The front panel of a robot's tower ends above an open recess, and this part closes the gap under it, so that rain and fingers stay out of the electronics. The panel's lower edge is an arc of 100 mm radius, lowest at 852 mm above ground on the tower's middle, which runs into straight flanks at 70 degrees from level; these meet the side walls 132 mm to each side at 1,022. The recess's back wall is upright, 20 mm behind the tower's centre; the front panel's inner face is 103 mm ahead of it at 852 and leans back 1.5 degrees; 60 are needed a year.

The shape is the panel's edge carried straight back, so a single strip can follow it. I use 1.9 mm 5052, laser-cut flat and rolled, as it has to be welded to aluminium neighbours. Several flat facets would leave gaps along the round edge.

The outer face has the panel's 100 mm radius, and the metal lies inside it. The two flanks stay flat and run up to the side walls.

The rear edge is square and butts on the upright back wall. The front edge is cut to the panel's lean, so the strip is 123 mm deep at the bottom and 119 at the walls. It meets the panel from behind along its whole length. With no holes and no seam of its own, it leaves water no way in except at the welds.

The model, in CadQuery:

```python
"""Tower chin."""

import math
import cadquery as cq

SKIN = 1.9
SHEET = 3.04
DECK_Z = 470
TOWER_X, TOWER_Y, LEAN_X, LEAN_Y = 115, 159, 1.5, 2.5  # half sizes at the foot, and the lean of the walls
RECESS_X = 20
CHIN_Z, CHIN_R, CHIN_FLANK = 852, 100, 70


def tan(degrees):
    return math.tan(math.radians(degrees))


def tower_x(z):
    return TOWER_X - (z - DECK_Z) * tan(LEAN_X)


def tower_y(z):
    return TOWER_Y - (z - DECK_Z) * tan(LEAN_Y)


def inner_y(z):
    """Up to the side walls, less the gap for the weld."""
    return tower_y(z) - SHEET - 0.15


def front_x(z):
    """The inside of the front panel, less the gap for the weld."""
    return -tower_x(z) + (SKIN + 0.05) / math.cos(math.radians(LEAN_X))


# The round chin under the front panel, up to the side walls
sin_f, cos_f = math.sin(math.radians(CHIN_FLANK)), math.cos(math.radians(CHIN_FLANK))
centre_z = CHIN_Z + CHIN_R
apex = centre_z - CHIN_R / cos_f
end_z = (inner_y(0) + apex / tan(CHIN_FLANK)) / (tan(LEAN_Y) + 1 / tan(CHIN_FLANK))
end_y = inner_y(end_z)
inner_r = CHIN_R - SKIN

chin = (
    cq.Workplane("YZ", origin=(RECESS_X, 0, 0))
    .moveTo(-end_y, end_z)
    .lineTo(-CHIN_R * sin_f, centre_z - CHIN_R * cos_f)
    .threePointArc((0, CHIN_Z), (CHIN_R * sin_f, centre_z - CHIN_R * cos_f))
    .lineTo(end_y, end_z)
    .lineTo(end_y - SKIN * sin_f, end_z + SKIN * cos_f)
    .lineTo(inner_r * sin_f, centre_z - inner_r * cos_f)
    .threePointArc((0, CHIN_Z + SKIN), (-inner_r * sin_f, centre_z - inner_r * cos_f))
    .lineTo(-end_y + SKIN * sin_f, end_z + SKIN * cos_f)
    .close()
    .extrude(-200)
)

# The space behind the leaning front panel
low, high = CHIN_Z - 50, CHIN_Z + 250
behind_front = (
    cq.Workplane("XZ")
    .polyline([(front_x(low), low), (RECESS_X + 10, low), (RECESS_X + 10, high), (front_x(high), high)])
    .close()
    .extrude(200, both=True)
)

result = chin.intersect(behind_front)
```
